A drone's arm folds sideways at a hinge and is locked open by a threaded sleeve. Design the arm-side half; 1,200 a year. Datum: x outward on the arm's axis, from the fork's front.

- The socket ends at x = 32 in a ring of 43 mm outside and 35 mm bore, slotted 17 mm high toward +y.
- Hinge: 6 mm upright pin at (−10, 35), in a 17.5 mm fork gap with two 0.5 mm washers of 18 mm. Swing 132°.
- The sleeve spans x = 22 to 77. Inside it is clear to 43 mm up to x = 60.5, where a lip of 40.1 mm bore must pull the arm inward. It slides 12 mm out to open and must stay captive, and not shake loose.
- Arm tube: 35 mm outside, end at x = 38, with three 3.1 mm rivet holes 10 mm further on, at −25°, 90° and 205° from +y toward +z.
- Leads pass through the middle.
- The rotor lifts 150 N at x = 378.5.

Most of this part is round about the arm's axis, with one lug to the side. An extruded 6061 blank already has both, so the barrel is turned and only the joint face and lug are milled.

At the joint face the moment is 150 N × 0.3465 m = 52 N m. It goes through a 43 mm collar that meets the ring; the sleeve's lip pulls on the collar's shoulder at x = 60.5. The lug runs inside the ring's slot and ends in a 16 mm thick eye, which with its washers leaves 0.5 mm of play in the fork.

Behind the shoulder the barrel is 39.9 mm and guides the sleeve. A groove at x = 75 takes an O-ring that brakes it, and one at x = 89 a retaining ring, just where the sleeve's tail arrives after 12 mm. The O-ring groove leaves 1.2 mm of wall over the tube; even without the tube's help it sees only 45,500/1,203 = 38 MPa.

The tube is seated 55 mm deep. A 40 mm waist sinks the rivet heads clear of the sleeve, and the edges of the 25 mm bore are bevelled for the leads.

CAD program (build123d, mm):

```python
"""Fold plug."""

import math
from collections import namedtuple
from build123d import *

TUBE_D = 35
TUBE_SEAT = TUBE_D + 0.1  # bores for drawn 35 mm tube
SEAT_RELIEF = 0.5  # a blind seat runs on past its tube, clear of the tool's radius
PIN_AT, PIN_D = (-10, 35), 6
RIVET_ANGLES = (-25, 90, 205)
RIVET_D = 3
LUG_H = 16
LUG_R = 9
THROAT_L = 32
THROAT_D = 43
PLUG_L, PLUG_D, PLUG_SEAT_X, PLUG_BORE, CABLE_CHAMFER = 93, 39.9, 38, 25, 1
WAIST_D, WAIST, PLUG_RIVET_X = 40, (38, 55), 48  # the rivets' heads lie in it, clear of the sleeve
LUG_KNEE = (12, 14)  # from here the lug runs inside the throat's slot
ORING_X = 75
ORING_BORE = 37.5
ORING_GROOVE = 2
STOP_X, STOP_T, STOP_BORE = 89, 1.2, 38.4  # the ring that keeps the sleeve captive
SLEEVE_X = 22
SLEEVE_LIP_X = 38.5
SHOULDER_X = SLEEVE_X + SLEEVE_LIP_X
CUT = Mode.SUBTRACT
Drilled = namedtuple("Drilled", "at along d depth tap thread pitch ream", defaults=(None,) * 4)


def half_section(points, plane=Plane.XZ):
    """The face to revolve: (radius, z) for an upright piece, (x, radius) for a lying one."""
    return Face(Wire.make_polygon([plane.from_local_coords(p) for p in points]))


def drill(holes):
    """Cuts holes with the drill's point; threads stand at their major diameter."""
    for hole in holes:
        r = (hole.ream or hole.d) / 2
        mouth = [(hole.tap / 2, 0), (hole.tap / 2, hole.thread), (r, hole.thread)] if hole.tap else [(r, 0)]
        section = half_section([(0, 0), *mouth, (r, hole.depth), (0, hole.depth + 0.6 * r)])
        add(Plane(hole.at, z_dir=hole.along) * Solid.revolve(section, 360, Axis.Z), mode=CUT)


def polar(radius, angle):
    return radius * math.cos(math.radians(angle)), radius * math.sin(math.radians(angle))


def radial(x, radius, angle):
    """A point on a lying round, at that angle from +y toward +z, and the way from it to the axis."""
    return (x, *polar(radius, angle)), (0, *polar(-1, angle))


def rivet_holes(xs, d, x0=0):
    return [Drilled(*radial(x0 + x, d / 2, angle), RIVET_D + 0.1, 5) for x in xs for angle in RIVET_ANGLES]


def pin_hole(d, top, depth):
    return Drilled((*PIN_AT, top), (0, 0, -1), d - 0.2, depth + 2, ream=d)


PLUG_HOLES = [pin_hole(PIN_D, LUG_H / 2, LUG_H), *rivet_holes([PLUG_RIVET_X], WAIST_D)]
LUG_TIP = PIN_AT[1] + LUG_R + 0.5
LUG_HEEL = (SLEEVE_X - 3, PIN_AT[1] - LUG_R)


def lug_tangent():
    """The angle on the eye at which the lug's back leaves it for the heel."""
    dx, dy = LUG_HEEL[0] - PIN_AT[0], LUG_HEEL[1] - PIN_AT[1]
    return math.degrees(math.atan2(dy, dx) + math.acos(LUG_R / math.hypot(dx, dy)))


seat, collar, barrel, bore, (w0, w1) = TUBE_SEAT / 2, THROAT_D / 2, PLUG_D / 2, PLUG_BORE / 2, WAIST
g0, g1, floor = ORING_X - ORING_GROOVE / 2, ORING_X + ORING_GROOVE / 2, PLUG_SEAT_X - SEAT_RELIEF
under, behind, back = [Vector(PIN_AT) + Vector(polar(LUG_R, angle)) for angle in (270, 180, lug_tangent())]
with BuildPart() as plug:
    with BuildSketch() as lug:
        with BuildLine():
            ThreePointArc(under, behind, back)
            Polyline(back, LUG_HEEL, (THROAT_L, under.Y), (THROAT_L, LUG_KNEE[1]), LUG_KNEE, (0, under.Y), under)
        make_face()
        fillet(lug.vertices().sort_by_distance((0, under.Y, 0))[0], 5)
    extrude(amount=LUG_H / 2, both=True)
    revolve(half_section([(LUG_HEEL[0], collar), (THROAT_L, collar), (THROAT_L, LUG_TIP), (LUG_HEEL[0], LUG_TIP)]), Axis.X, mode=CUT)  # room for the sleeve
    revolve(half_section([(THROAT_L + CABLE_CHAMFER, bore), (THROAT_L, bore + CABLE_CHAMFER), (THROAT_L, collar),
                          (w0, collar), (w0, WAIST_D / 2), (w1, WAIST_D / 2), (w1, collar), (SHOULDER_X, collar), (SHOULDER_X, barrel),
                          (g0, barrel), (g0, ORING_BORE / 2), (g1, ORING_BORE / 2), (g1, barrel),
                          (STOP_X, barrel), (STOP_X, STOP_BORE / 2), (STOP_X + STOP_T + 0.1, STOP_BORE / 2), (STOP_X + STOP_T + 0.1, barrel),
                          (PLUG_L - 0.5, barrel), (PLUG_L, barrel - 0.5), (PLUG_L, seat + 0.5), (PLUG_L - 0.5, seat),
                          (floor, seat), (floor, bore + CABLE_CHAMFER), (floor - CABLE_CHAMFER, bore)]), Axis.X)
    drill(PLUG_HOLES)

result = plug.part
```
